A vacuum capacitor in our RF matching box returns up to 55 A at 13.56 MHz to the aluminium floor. I need the conductor for this, 400 a year. It should also add at least 0.7 ohm of inductive reactance, which the match needs at its lowest load.

Datum is the capacitor's axis at its rear end face. Four M5 threads lie there on a 34 mm square. The bare floor is 143.1 mm below the axis. Two M5 studs rise 10.1 mm from it, 17 mm to either side and 12.5 mm forward of the end face, under the capacitor. Their nuts have 12 mm washers.

The conductor is bolted to the capacitor on the bench. The whole unit is then lowered behind the studs and pushed forward about 38 mm into place. Current flows in a skin of 18 micrometres, and room air cools the parts.

The way in decides the foot. The strap arrives already bolted to the capacitor and moves forward along the floor, so holes could not pass over the studs. The foot has two 5.5 mm slots, open at the front, that slide onto them.

It is 1.52 mm ETP copper, laser cut and bent once. I tin it, because bare copper or silver on an aluminium floor would corrode the joint.

The strap is 60 mm wide, since surface carries the current. The 118 mm below the capacitor pad has about 0.9 milliohm, so it loses 55² × 0.0009 = 2.7 W. I estimate its reactance at about 3 ohm, above the 0.7 ohm asked; this is to be tested.

The foot is 25 mm long and points forward, under the capacitor. The nuts' washers lie fully on its flat part, 5 mm clear of the bend. Above the axis the strap narrows to 50 mm. Four 5.5 mm holes surround a 20 mm one.

The part in FreeCAD (millimetres):

```python
"""Earth strap. Leads the capacitor's current down to the floor. It is tinned, as its foot lies on aluminium.
The origin is on the capacitor's axis at the strap's rear face, 1.52 mm behind the capacitor's end face; y points up and z forward."""

import FreeCAD as App
import Part
from FreeCAD import Vector
import math

T = 1.9  # all aluminium sheet, and its inside bend radius
RELIEF = 2
CLEAR = {2.5: 2.9, 3: 3.4, 4: 4.5, 5: 5.5, 6: 6.6}
AXIS_Z = 145
CAP_L = 80
CAP_HOLES = 34
CAP_NOSE = 18
STRAP_Y, STRAP_T, PAD = 172, 1.52, 50
CAP_X = (-CAP_HOLES / 2, CAP_HOLES / 2)
CAP_Y = STRAP_Y + STRAP_T
CAP_END = CAP_Y + CAP_L
EARTH_W, EARTH_FOOT, EARTH_STUD_Y = 60, 25, 241


def fold(sheet, start, end, height, t):
    """A flange with its reliefs. The sheet lies left of start to end."""
    along, up, foot = end - start, Vector(0, 0, 1), 2 * t + 1
    side = Vector(along).normalize()
    inward = up.cross(side)

    def at(x, z):
        return start + inward * x + up * z

    relief = Part.Face(Part.makePolygon([at(0, 0), at(foot, 0), at(foot, t), at(0, t), at(0, 0)]))
    relief.translate(side * -RELIEF)
    sheet = sheet.cut(relief.extrude(along + side * (2 * RELIEF)))

    inner, outer = [2 * t - radius * math.sqrt(0.5) for radius in (t, 2 * t)]
    section = Part.Wire([
        Part.makePolygon([at(2 * t, 0), at(foot, 0), at(foot, t), at(2 * t, t)]),
        Part.Arc(at(2 * t, t), at(inner, inner), at(t, 2 * t)).toShape(),
        Part.makePolygon([at(t, 2 * t), at(t, height), at(0, height), at(0, 2 * t)]),
        Part.Arc(at(0, 2 * t), at(outer, outer), at(2 * t, 0)).toShape(),
    ])
    return sheet.fuse(Part.Face(section).extrude(along)).removeSplitter()


def capacitor_pad():
    pad = Part.makeBox(PAD, PAD, STRAP_T, Vector(-PAD / 2, -PAD / 2, 0))
    corners = [e for e in pad.Edges if abs(e.CenterOfMass.x) > 1 and abs(e.CenterOfMass.y) > 1]
    return pad.makeFillet((PAD - CAP_HOLES) / 2, corners)


low, half, stud = T - AXIS_Z, EARTH_W / 2, CAP_END + STRAP_T - EARTH_STUD_Y

part = Part.makeBox(EARTH_W, -low, STRAP_T, Vector(-half, low, 0))
corners = [e for e in part.Edges if abs(e.CenterOfMass.x) > half - 0.01 and e.CenterOfMass.y > -0.01]
part = part.makeFillet(3, corners)
part = part.fuse(capacitor_pad()).removeSplitter()

holes = [Part.makeCylinder(CAP_NOSE / 2 + 1, STRAP_T)]
for x in CAP_X:
    for y in CAP_X:
        holes.append(Part.makeCylinder(CLEAR[5] / 2, STRAP_T, Vector(x, y, 0)))
part = part.cut(holes)

part = fold(part, Vector(-half, low, 0), Vector(half, low, 0), EARTH_FOOT, STRAP_T)

for x in CAP_X:  # open slots slide onto the studs
    end = Part.makeCylinder(CLEAR[5] / 2, STRAP_T, Vector(x, low, stud), Vector(0, 1, 0))
    slot = Part.makeBox(CLEAR[5], STRAP_T, EARTH_FOOT + 1 - stud, Vector(x - CLEAR[5] / 2, low, stud))
    part = part.cut(slot.fuse(end).removeSplitter())

result = part.removeSplitter()
Part.show(result)
```
